The lever that lowers a pallet truck's load wheels pivots on this part, across the inside of a fork 170 mm wide.

Interfaces, from the fork's middle outward on both sides:
- Lever plates from 43 to 63 mm, with dry bushes of 25 mm bore.
- Steel blocks from 67 to 79 mm with reamed 25 mm holes, which carry the part.
- The fork's flank from 79 to 85 mm. It has a clearance hole and, from there, a slot 16 mm wide at 45 degrees. In the slot the block has an M5 thread, 20.5 mm from the axis.

Demands:
- It carries 35.5 kN while the lever swings 48 degrees on it, 400,000 times.
- It neither turns nor shifts in the blocks.
- It goes in from outside, comes out again for new bushes, and never stands out past the flanks.
- 40 a year.

Half the load, 17.75 kN, acts at each lever plate, 20 mm inside the middle of its block. That bends the shaft with 0.36 kNm, or about 230 MPa at 25 mm diameter. 42CrMo4 carries this and takes the hard surface that a dry bush needs, so the shaft is turned, induction hardened and ground to 24.97 mm.

It is 168 mm long and ends 1 mm inside each flank. One diameter throughout lets it slide in from outside through all the holes.

To hold it, a flat is milled at each end, 6.5 mm from the axis and 5.2 mm long. A small plate screwed into the flank's slot lies against that flat and stops the shaft from turning. The step behind the flat meets the same plate, so the two ends together stop it from shifting. The flats lie outside the blocks, where the shaft hardly bends, and the keepers fit within the flank's 6 mm.

The part in CadQuery (millimetres):

```python
"""Lever shaft."""

import cadquery as cq

PLATE = 10
FORK_W = 170
FORK_T = 6
BLOCK_T = 12
PIVOT = 25
SLIP = 0.03
KEEPER_FLAT = 6.5
BLOCK_X = FORK_W / 2 - FORK_T - BLOCK_T


def pin(d, length):
    """A plain pin with a lead-in at each end."""
    return (
        cq.Workplane("XY")
        .circle(d / 2)
        .extrude(length / 2, both=True)
        .faces("<Z or >Z")
        .edges()
        .chamfer(1)
    )


SHAFT_STEP = BLOCK_X + BLOCK_T - 0.2

shaft = pin(PIVOT - SLIP, FORK_W - 2)
for z in (SHAFT_STEP, -SHAFT_STEP - PLATE):
    shaft = shaft.cut(
        cq.Workplane("XY", origin=(KEEPER_FLAT + PIVOT / 2, 0, z))
        .box(PIVOT, PIVOT, PLATE, centered=(True, True, False))
    )

result = shaft
```
